The steering handle of a walk-behind machine is pulled upright by a tension spring. Each end of the spring hooks on a pin, and each pin needs a lug: one on the handle's tube, one on a steel plate.

What the lug must do:

- stand on a steel face and hold the pin's axis 25 mm from it. The plate is flat; on the tube, whose corners are rounded by 5 mm, the lug's pin side stands 10 mm in from the edge;
- take the pin's 10 mm spigot, 6 mm long, square to the lug;
- carry the hook 15 mm out from the lug's side. The spring pulls with about 60 N when the handle is upright and 410 N when it is fully down;
- survive daily use indoors for years.

The machine uses two; 400 are needed a year.

The pull is modest, but it acts 15 mm beside the lug and so twists it as well as bending it. 8 mm S235 deals with both. At the foot, 28 mm wide, bending makes 410 N x 25 mm / 1,045 mm³ = 10 MPa. The twist, 410 N x 19 mm, adds about 16 MPa of shear.

The plate is also 2 mm thicker than the spigot is long. That leaves a recess behind the pin which a plug weld can fill. The hole is 10.2 mm, an easy fit before welding.

The lug is 37 mm high and narrows from 28 to 24 mm. Its top corners are rounded by 11 mm, so the steel follows the pin and no sharp corner faces a hand. Laser cutting gives outline and hole in one go, and the straight foot takes a fillet weld on the plate. On the tube only 5 mm of the foot's 8 mm stand on the flat. The outer 3 mm hang over the rounded corner, where a gap grows to 1 mm, and the weld on that side must fill it.

The part in CadQuery (millimetres):

```python
"""Spring lug."""

import cadquery as cq

CHEEK_T = 8
PIN_SPIGOT = 10
SPRING_LUG = 25

lug = (
    cq.Workplane("XY")
    .polyline([(-14, 0), (14, 0), (12, SPRING_LUG + 12), (-12, SPRING_LUG + 12)])
    .close()
    .extrude(CHEEK_T)
    .edges("|Z")
    .edges(">Y")
    .fillet(11)
    .faces(">Z")
    .workplane(origin=(0, SPRING_LUG, 0))
    .hole(PIN_SPIGOT + 0.2)
)

result = lug
```
